Cables leave a robot's turret through a spout and must travel up to the shoulder axis, in front of a swinging arm. We need the plate that they lie on. Origin: the shoulder axis; x forward, z up.

The spout's face has a mouth from x = −192 to −134 and z = −195 to −157. Round it are M6 threads at (−184, −203), (−144, −203), (−184, −149) and (−126, −151). These alone carry the plate.

At the origin a plastic guide bush enters from the rear: 63.7 mm spigot, 86 mm flange, three M4 screws on a 75 mm circle. A tube that turns with the arm ends inside the bush with 2 mm of room, so the bush may not wander by more than 1 mm under 50 N.

A cast cover, 50 mm deep, will close over the cables and needs four M5 threads. One M6 thread for a cable tie belongs halfway. Splashes reach it. Quantity: 150 a year.

The plate is a cantilever of about 200 mm from the nearest spout screw to the bush, so stiffness chooses it. In 6.35 mm steel, 95 mm wide at the neck, 50 N at the bush bends it 50 × 200³ / (3 × 210,000 × 2,030) = 0.3 mm, within the 1 mm allowed. Aluminium of that thickness would give three times as much.

S235 is laser-cut to a curved outline that follows the cables from mouth to bush, then drilled, tapped and painted. The thickness also holds all the threads, so no nuts are needed behind the plate, where the arm swings.

The window repeats the spout's mouth, and a 64 mm hole centres the bush. The window's front edge, over which the cables turn, is rounded to 1 mm before the plate is painted: left sharp from the laser, it could chafe them. The four M5 threads sit near the rim, two by the spout and two by the bush. The M6 thread for the tie lies at (−92, −105), where the cables pass the neck.

CAD program (CadQuery, mm):

```python
"""Duct plate. Here the shoulder axis stands at x = 150, z = 525; the plate's rear face lies at y = 220, its front at y = 226.35."""

from math import acos, atan2, cos, dist, pi, sin
import cadquery as cq

CLEAR = {3: 3.4, 4: 4.5, 5: 5.5, 6: 6.6, 8: 9.0, 10: 11.0, 12: 13.5, 16: 17.5}  # ISO 273
J2_AT = (150, 525)
SPOUT_Y = 220
SPOUT_MOUTH = (-42, 16, 330, 368, 12)
SPOUT_TAPS = [(-34, 322), (6, 322), (-34, 376), (24, 374)]
DUCT_OUTLINE = [(-36, 336, 24), (6, 350, 38), (96, 474, 82), (166, 535, 48), (168, 578, 28), (-22, 480, -62), (-38, 366, 22)]
DUCT_PLATE_T = 6.35
DUCT_EYE = 64
MOUTH_ROUND = 1  # on the window's front edge, over which the cables turn
DUCT_TAPS = [(-51, 348), (50, 359), (168, 594), (165, 457)]
DUCT_TIE = [(58, 420)]


def band(outline):
    """For each circle of an outline: where the band meets it, its middle, and where it leaves."""
    normals = [atan2(b[1] - a[1], b[0] - a[0]) - acos((a[2] - b[2]) / dist(a[:2], b[:2])) for a, b in zip(outline, outline[1:] + outline[:1])]
    arcs = []
    for k, (u, v, r) in enumerate(outline):
        turn = (normals[k] - normals[k - 1]) % (2 * pi) - (2 * pi if r < 0 else 0)
        arcs.append([(u + r * cos(normals[k - 1] + turn * t), v + r * sin(normals[k - 1] + turn * t)) for t in (0, 0.5, 1)])
    return arcs


arcs = band(DUCT_OUTLINE)
profile = cq.Workplane("XZ", origin=(0, SPOUT_Y, 0)).moveTo(*arcs[0][0])
for arc, after in zip(arcs, arcs[1:]):
    profile = profile.threePointArc(arc[1], arc[2]).lineTo(*after[0])
duct_plate = profile.threePointArc(arcs[-1][1], arcs[-1][2]).close().extrude(-DUCT_PLATE_T)

u0, u1, v0, v1, r = SPOUT_MOUTH
mouth = (
    cq.Workplane("XZ", origin=(0, SPOUT_Y, 0))
    .moveTo((u0 + u1) / 2, (v0 + v1) / 2)
    .rect(u1 - u0, v1 - v0)
    .extrude(-DUCT_PLATE_T)
    .edges("|Y")
    .fillet(r)
)

front = SPOUT_Y + DUCT_PLATE_T
duct_plate = (
    duct_plate.cut(mouth)
    .edges(cq.selectors.BoxSelector((u0 - 1, front - 1, v0 - 1), (u1 + 1, front + 1, v1 + 1), boundingbox=True))
    .fillet(MOUTH_ROUND)
)

result = (
    duct_plate
    .pushPoints(SPOUT_TAPS).hole(CLEAR[6])
    .pushPoints(DUCT_TAPS).hole(5)
    .pushPoints(DUCT_TIE).hole(6)
    .center(*J2_AT).hole(DUCT_EYE)
    .polarArray(75 / 2, 0, 360, 3).hole(4)
)
```
